You're designing the beam of a folding quadcopter's arm, 8,000 a year. It joins a pivot collar to a motor mount, both with 12.1 mm round sockets, and three 1.6 mm motor wires run inside it.

Measure along the arm from the pivot axis. The collar covers -7 to 7. It has a key 2.9 mm wide in the top of its socket, with a round nose that ends at -4, and a 2 mm spring pin runs vertically through the pivot axis. The rotor axis is at 82. The mount's outer ring ends at 96.3. Its key, also on top, is 5.9 mm wide, and its round nose ends at 86.6. The keys must stop against the beam, so that they set the rotor's reach and keep it upright.

The motor lifts with 8 N. A latch grips the beam at 16 when open. The wires leave at the inner end and need support past the collar. A silicone sleeve with an 8 mm bore, pressed 7.5 mm deep into that end, guards them from the beam's edges.

Wires inside and bending from outside both ask for a tube. I take phenolic laminate tube, 12 mm outside and 10 mm inside, which slides into the sockets with 0.1 mm of play.

It is sawn to 112 mm, from 16 mm behind the pivot to 14 mm beyond the rotor. The stub behind the collar leads the wires clear of it.

Two slots in the top wall, open at the ends, take the keys: 3 mm wide with its round end at -4, and 6 mm wide with its round end at 86.6. They are cut in one set-up with the 2 mm pin hole, so that rotor and pivot axes come out parallel. Both slots lie outside the stretch between pivot and rotor, where most of the bending is.

The worst section is at the pin hole. If the pivot takes all of 8 N x 82 mm, it sees 656 / 68 mm³ = 10 MPa, which is low for this material.

The part in FreeCAD (millimetres):

```python
"""Arm tube. Along +x from the pivot."""

import FreeCAD as App
import Part
from FreeCAD import Vector

ARM = 82  # pivot to rotor
STUB = 16  # tube behind the pivot
TUBE_D = 12
TUBE_BORE = 10
PIN_D = 2
COLLAR_KEYWAY = 3
COLLAR_KEY_X = -5.5
SPOUT_X = 7.6
MOUNT_KEYWAY = 6
TUBE_END = ARM + 14
KEYWAYS = [(COLLAR_KEYWAY, COLLAR_KEY_X, -1), (MOUNT_KEYWAY, ARM + SPOUT_X, 1)]  # width, centre of the round end, the way that it opens

start = Vector(-STUB, 0, 0)
along = Vector(1, 0, 0)
tube = Part.makeCylinder(TUBE_D / 2, STUB + TUBE_END, start, along)
tube = tube.cut(Part.makeCylinder(TUBE_BORE / 2, STUB + TUBE_END, start, along))
tube = tube.cut(Part.makeCylinder(PIN_D / 2, 2 * TUBE_D, Vector(0, 0, -TUBE_D)))

for width, centre, way in KEYWAYS:
    r = width / 2
    open_x = centre + way * STUB  # past the end of the tube
    a = Vector(centre, r, 0)
    b = Vector(centre, -r, 0)
    c = Vector(open_x, -r, 0)
    d = Vector(open_x, r, 0)
    profile = Part.Wire([
        Part.Arc(a, Vector(centre - way * r, 0, 0), b).toShape(),
        Part.LineSegment(b, c).toShape(),
        Part.LineSegment(c, d).toShape(),
        Part.LineSegment(d, a).toShape(),
    ])
    tube = tube.cut(Part.Face(profile).extrude(Vector(0, 0, TUBE_D)))

result = tube.removeSplitter()
Part.show(result)
```
